Each arm of a drone carries a motor controller on its tube. This part seats the circuit board and its cover there.

Distances are inboard from the motor's axis, heights from the tube's axis:
- Carbon tube, 35 mm outside; holes in its top of 19 mm at 128 and 12 mm at 147, and a 3.1 mm hole in its side at 154.5.
- Board 106 × 36 mm, centred at 103, underside at height 25. Solder points stand out below it. Under its transistors, at 78 to 102, it may reach 110 °C before the controller cuts its power back.
- Under the board, a 15.7 × 8.1 mm power plug at 128, long side across the arm, reaches into the tube; two small plugs at 147, together 14 mm along the arm by 9 mm, end just above it.
- The cover, 42 mm wide from 44 to 160, is held by four M3 screws at 70 and 140, 14 mm each side.
- A rubber seal, 28 mm wide and 3 mm thick, stands at 44.5 to 47.5 on height 25.
- Sun, light rain, 0 to 40 °C; vibration up to 127 Hz.
- 600 a year.

A flat board has to sit on a round tube, so the tray is a saddle: flat on top at height 25, bored 35.3 mm below, with skirts down to height 10. An 11 mm wide band at the inboard end closes round the tube and carries a 3.1 mm hole, where a peg clocks it to the tube.

The tray is of black, UV-stabilised polycarbonate that softens above 135 °C, and printing makes windows, recess and band in one piece without a tool. It prints standing on the band, so the long bore needs no support.

ASA stands sunlight too, but softens at about 100 °C, 10 K short of what the board may reach, and the screws press the board onto the rim and columns, which would creep and let the screws slacken. Polycarbonate leaves 25 K in hand and grows less with heat than ASA. It has to be printed dry and in a heated chamber. Liquid thread locker can crack it, so the cover's designer is asked for M3 screws with a dry nylon locking patch.

Over 116 mm and the air's 40 K polycarbonate grows about 0.3 mm more than carbon, and the board's heat adds to that. The 0.15 mm gap round the tube is therefore for an elastic adhesive.

A 4 mm recess clears the solder points and leaves a rim under the board's edge. Four columns stay standing in it, with 4 mm holes, 9 mm deep, for melted-in M3 inserts. The windows are 17.1 × 9.5 mm for the power plug and 14.5 × 9.5 mm for the small ones. The outer end stays flat for the seal.

The model, in CadQuery:

```python
"""Controller tray, printed in polycarbonate that softens above 135 C, as the board may reach 110. A saddle on the tube, with a band round it; it is bonded with elastic polyurethane, as it grows with heat and the tube does not."""

import cadquery as cq

INSERT_HOLE = 4
PEG_HOLE = 3.1
SOCKET_D = 35.3
SLEEVE_D = 40
ESC_IN = -160
ESC_OUT = -44
ESC_W = 42
ESC_SKIRT = 10
ESC_Z = 25
ESC_EDGE = 1.5
BAND_W = 11
BAND_X = ESC_IN + BAND_W / 2
ESC_BOARD_X = -103
ESC_BOARD = (106, 36)
ESC_SCREWS_X = (-140, -70)
ESC_SCREW_Y = 14
ESC_SCREWS = [(x, s * ESC_SCREW_Y) for x in ESC_SCREWS_X for s in (1, -1)]
SUPPLY_PLUG = (15.7, 8.1)
POWER_X = -128
SIGNAL_X = -147
SIGNAL_WINDOW = (14.5, 9.5)


def rounded_block(x, z, length, width, height, radius):
    """A block with rounded upright edges, centred on (x, 0), that starts at z."""
    return (
        cq.Workplane("XY", origin=(x, 0, z))
        .rect(length, width)
        .extrude(height)
        .edges("|Z")
        .fillet(radius)
    )


tray = (
    cq.Workplane("XY", origin=((ESC_IN + ESC_OUT) / 2, 0, (ESC_SKIRT + ESC_Z) / 2))
    .box(ESC_OUT - ESC_IN, ESC_W, ESC_Z - ESC_SKIRT)
    .edges("|Z")
    .chamfer(ESC_EDGE)
    .edges("|X")
    .edges("<Z")
    .chamfer(5, 4)
)
tube_end = cq.Workplane("YZ", origin=(ESC_IN, 0, 0))
tray = tray.union(tube_end.circle(SLEEVE_D / 2).extrude(BAND_W))
tray = tray.cut(tube_end.circle(SOCKET_D / 2).extrude(ESC_OUT - ESC_IN))

top = cq.Workplane("XY", origin=(0, 0, ESC_Z))
screw_posts = (
    top.pushPoints([(x, s * ESC_W / 2) for x in ESC_SCREWS_X for s in (1, -1)])
    .slot2D(ESC_W - 2 * ESC_SCREW_Y + 7.5, 7.5, 90)
    .extrude(-4)
)
pocket = rounded_block(
    ESC_BOARD_X, ESC_Z - 4, ESC_BOARD[0] - 2 * 1.2, ESC_BOARD[1] - 2 * 1.2, 4, 3
).cut(screw_posts)
tray = tray.cut(pocket)

# windows for the plugs under the board: the supply's, and two JST GH, of three and of two ways, that stand 7.3 high when mated
tray = tray.cut(rounded_block(POWER_X, 0, SUPPLY_PLUG[1] + 1.4, SUPPLY_PLUG[0] + 1.4, ESC_Z, 1))
tray = tray.cut(rounded_block(SIGNAL_X, 0, *SIGNAL_WINDOW, ESC_Z, 1))

tray = tray.cut(cq.Workplane("XZ", origin=(BAND_X, 0, 0)).circle(PEG_HOLE / 2).extrude(SLEEVE_D))
tray = tray.cut(top.pushPoints(ESC_SCREWS).circle(INSERT_HOLE / 2).extrude(-9))

result = tray
```
